- Purpose: a double gear for small gearboxes in a robot vacuum. Two identical ones run in series, each reducing speed 3.78 times.
- Turns freely on a fixed 1.5 mm steel pin, between thrust faces 6.2 mm apart. The lower face is the datum.
- Driven by a 9-tooth pinion at 0 to 3 mm height. Drives a 34-tooth gear at 3.2 to 5.7 mm. Both centre distances are 10.75 mm.
- Mating teeth: module 0.5, 20 degrees; pinions shifted out by 0.45 module, large gears in by the same.
- A 3 mm shaft passes 10.75 mm from the second gear's pin. Beside the first gear, also 10.75 mm from its pin, a 3.4 mm boss stands up to 3 mm height.
- Worst load, at motor stall: 6.5 N at the output teeth, 1.7 N at the input teeth.
- Speed up to 2,400 rpm; life greasing only.
- Needed: 400,000 a year.

Each gear must run on bare steel and mesh with its own twin, so it is moulded in acetal, which slides well on steel. Acetal wears faster on itself, so the mesh between the twins is to be life-tested. Both sets of teeth and the bore lie in the same mould half, so no parting error can set them off centre.

The large gear has 34 teeth and a 2.5 mm face. Its tip radius of 8.8 mm passes the neighbouring shaft with about 0.5 mm to spare, and the boss with about 0.3 mm. The 9-tooth pinion runs the full 5.8 mm, which leaves 0.4 mm of end play. Its outward shift of 0.45 module nearly removes the undercut that so few teeth would have, and leaves 1 mm of wall round the 1.7 mm bore.

At stall the small teeth see 6.5 / (2.5 × 0.5 × 0.3) = 17 MPa, well within acetal's strength.

A ring 1 mm deep is sunk into the large gear's face, to thin the thick middle so that it shrinks evenly.

The model, in CadQuery:

```python
"""Cluster gear."""

import math
import cadquery as cq

MODULE, PINION, WHEEL, SHIFT, BACKLASH = 0.5, 9, 34, 0.45, 0.1
FACE = 2.5
LEVEL = 3
PIN_D = 1.5


def polar(r, degrees):
    return (r * math.cos(math.radians(degrees)), r * math.sin(math.radians(degrees)))


def teeth(count):
    """Involute spur teeth of 20 degrees. The pinion is shifted out and has a tooth on +x; the wheel is shifted in and has a gap there."""
    shift, phase = (SHIFT, 0) if count == PINION else (-SHIFT, 180 / count)
    pitch, pressure = MODULE * count / 2, math.radians(20)
    base, root = pitch * math.cos(pressure), pitch + MODULE * (shift - 1.25)
    tip = pitch + MODULE * (shift + (0.75 if count == PINION else 1))
    thick = MODULE * (math.pi / 2 + 2 * shift * math.tan(pressure)) - BACKLASH / 2
    involute = lambda a: math.tan(a) - a
    half = lambda r: math.degrees(thick / 2 / pitch + involute(pressure) - involute(math.acos(min(base / r, 1))))
    flank = (root, (base + tip) / 2, tip)
    profile = cq.Workplane("XY")
    for k in range(count):
        at = phase + 360 * k / count
        start, rise, crest = (polar(r, at - half(r)) for r in flank)
        end, fall, edge = (polar(r, at + half(r)) for r in flank)
        profile = profile.lineTo(*start) if k else profile.moveTo(*start)
        profile = profile.threePointArc(rise, crest).lineTo(*edge).threePointArc(fall, end)
    return profile.close()


draft = math.tan(math.radians(3))
recess = (
    cq.Workplane("XZ")
    .polyline([(7 / 2, FACE), (12.4 / 2, FACE), (12.4 / 2 - draft, FACE - 1), (7 / 2 + draft, FACE - 1)])
    .close()
    .revolve(360, (0, 0, 0), (0, 1, 0))
)

result = (
    teeth(WHEEL)
    .extrude(FACE)
    .union(teeth(PINION).extrude(2 * LEVEL - 0.2))
    .cut(recess)
    .faces(">Z")
    .workplane(origin=(0, 0, 0))
    .hole(PIN_D + 0.2)
)
```
